Each wheel of a light rover has an oil-filled coil-over shock. This is its cylinder, and four are needed a year.

Datum: the cap's shoulder, measured downward.
- Cap: female M15 × 1. It clamps a bladder's rim, 13.6 across, on the cylinder's end at 5.3. The bladder, 11.3 across, hangs 8.5 deep.
- Spring collar: female M15 × 1, adjustable until its top stands at 26 and its lower face at 31.
- Spring: 16.1 inside, sliding over the cylinder.
- Piston: 9.92 across, 5 high, stroke 42.
- Lower end: a gland with M12 × 1 male thread, 6 long, and a 10.5 × 1 O-ring under its head. Above it goes a loose rod guide, 10.9 across and 3 thick, which is also the piston's lower stop.
- The gland is tightened with a spanner.
- End stops take up to 64 N. Silicone oil inside, grit outside.

Stacking what must fit inside gives the length. The bladder's room ends at 14.3, then come 0.7 of clearance, 5 for the piston, 42 of stroke and 9 for guide and gland, which puts the lower end at 71.

I turn it from 6061 and anodise it, since piston and spring both rub on it. The outside is 15 mm, so one M15 × 1 thread serves cap and collar and the spring still has 0.55 mm all round. The thread runs down to 31, the collar's lowest place.

The 10 mm bore is reamed and gives the piston 0.08. At the top it opens to 11.5 for the bladder, and a short 13.6 step carries the rim. The lower end is bored 11 mm to a depth of 9 for the guide, threaded M12 × 1 for 7.5, and opened to 12.2 at the mouth for the O-ring. Flats 13 across, 10 to 18 above the lower end, hold the body against the gland's spanner. They lie above the thread, where the wall is thickest, and leave 1.5 mm.

The part in CadQuery (millimetres):

```python
"""Shock body."""

import cadquery as cq

EDGE = 0.3
SHOCK_CAP_L = 13
SHOCK_D = 15
SHOCK_L = 71
CAP_TAPPED = 7
SHOCK_TOP = 5.3
BLADDER_RIM = (13.6, 1)
BLADDER_ROOM = (11.5, 9)
SHOCK_BORE = 10
GLAND_THREAD = 12
GLAND_PITCH = 1
GLAND_TAPPED = 7.5
GLAND_RELIEF = (10.6, 1.6)
SHOCK_SPANNER = 13
SHOCK_FLATS = (10, 18)
GLAND_SEAL_BORE = 12.2
GUIDE_DEPTH = 9

SHOULDER = CAP_TAPPED - SHOCK_CAP_L - 0.5
SHOCK_BODY_LINE = [
    (SHOCK_D / 2 - EDGE, -SHOCK_L),
    (SHOCK_D / 2, -SHOCK_L + EDGE),
    (SHOCK_D / 2, SHOULDER - EDGE),
    (SHOCK_D / 2 - EDGE, SHOULDER),
    (BLADDER_RIM[0] / 2, SHOULDER),
    (BLADDER_RIM[0] / 2, -SHOCK_TOP - EDGE),
    (BLADDER_RIM[0] / 2 - EDGE, -SHOCK_TOP),
]
BORE_LINE = [
    (BLADDER_ROOM[0] / 2, -SHOCK_TOP),
    (BLADDER_ROOM[0] / 2, -SHOCK_TOP - BLADDER_ROOM[1]),
    (SHOCK_BORE / 2, -SHOCK_TOP - BLADDER_ROOM[1]),
    # guide's seat, thread
    (SHOCK_BORE / 2, GUIDE_DEPTH - SHOCK_L),
    ((GLAND_THREAD - GLAND_PITCH) / 2, GUIDE_DEPTH - SHOCK_L),
    ((GLAND_THREAD - GLAND_PITCH) / 2, GLAND_TAPPED - SHOCK_L),
    (GLAND_THREAD / 2, GLAND_TAPPED - SHOCK_L),
    (GLAND_THREAD / 2, GLAND_RELIEF[1] - SHOCK_L),
    (GLAND_SEAL_BORE / 2, GLAND_RELIEF[1] - SHOCK_L),
    (GLAND_SEAL_BORE / 2, 0.2 - SHOCK_L),
    (GLAND_SEAL_BORE / 2 + 0.2, -SHOCK_L),
]


def flats(across, zs):
    """What is cut from a round piece to take a spanner."""
    return (
        cq.Workplane("XY", origin=(0, 0, zs[0]))
        .pushPoints([(0, -0.75 * across), (0, 0.75 * across)])
        .rect(2 * across, across / 2)
        .extrude(zs[1] - zs[0])
    )


def make_shock_body():
    return (
        cq.Workplane("XZ")
        .polyline(SHOCK_BODY_LINE + BORE_LINE)
        .close()
        .revolve(360, (0, 0), (0, 1))
        .cut(flats(SHOCK_SPANNER, [z - SHOCK_L for z in SHOCK_FLATS]))
    )


result = make_shock_body()
```
